- Function: let a steel hand lever turn on a steel shoulder screw, and keep the lever off the screw's head.
- Datum: the lever's inner face, at 0; outward is positive.
- Lever: 5 mm thick, with a reamed 10 mm bore.
- Screw: shoulder 7.97 mm in diameter, passing right through. The underside of its 10.5 mm head may sit anywhere from 5.4 to 5.9 mm.
- A washer, 8.2 mm in bore and 18 mm outside, lies on the lever's inner face. Springs behind it push the lever toward the screw's head with 320 N. That push must go into the lever itself.
- Load: 650 N across the screw at most.
- Movement: 73° to and fro, by hand, at each change of tips. Greased once, at assembly.
- 300 a year.

Two surfaces rub here: the bore on the shoulder, and the lever's outer side under the screw's head. One flanged bush serves both. I turn it from phosphor bronze, which runs well on steel with little grease.

The body is 10.05 mm in diameter, so it presses into the 10 mm bore, and a short chamfer leads it in. The bore is turned to 8.05 mm because it closes a little in pressing. Over its full 5.1 mm of length, 650 N gives 650 / (8 x 5.1) = 16 MPa.

The flange is 13 mm across and 0.6 mm thick, wider than the head it runs under. The head bears on it with 320 N over 36 mm², or 9 MPa.

The body ends 0.5 mm short of the lever's inner face. If it stood proud there, the washer would press on the bush instead of the lever and work it out of its bore.

The part in FreeCAD (millimetres):

```python
"""Pivot bush. Pressed into the lever from outside; its flange runs under the screw's head.

Here z = 0 is the lever's outer face, 5 mm out from the brief's datum, and z points inward.
"""

import FreeCAD as App
import Part
from FreeCAD import Vector

BAR_T = 5
BUSH_WALL = 1
PIVOT_D = 8
PIVOT_FLANGE = (13, 0.6)
PIVOT_BUSH = (PIVOT_D + 0.05, PIVOT_D + 2 * BUSH_WALL + 0.05, BAR_T - 0.5)  # it ends short of the lever's inner face


def turned(*profile):
    """A solid of revolution about z, from (diameter, z) pairs."""
    points = [Vector(d / 2, 0, z) for d, z in profile]
    face = Part.Face(Part.makePolygon([*points, points[0]]))
    return face.revolve(Vector(0, 0, 0), Vector(0, 0, 1), 360)


body = PIVOT_BUSH
brim = PIVOT_FLANGE

(bore, outside, length), (flange, t) = body, brim
bush = turned((bore, -t), (flange, -t), (flange, 0), (outside, 0), (outside, length - 0.3), (outside - 0.6, length), (bore, length))

result = bush
Part.show(result)
```
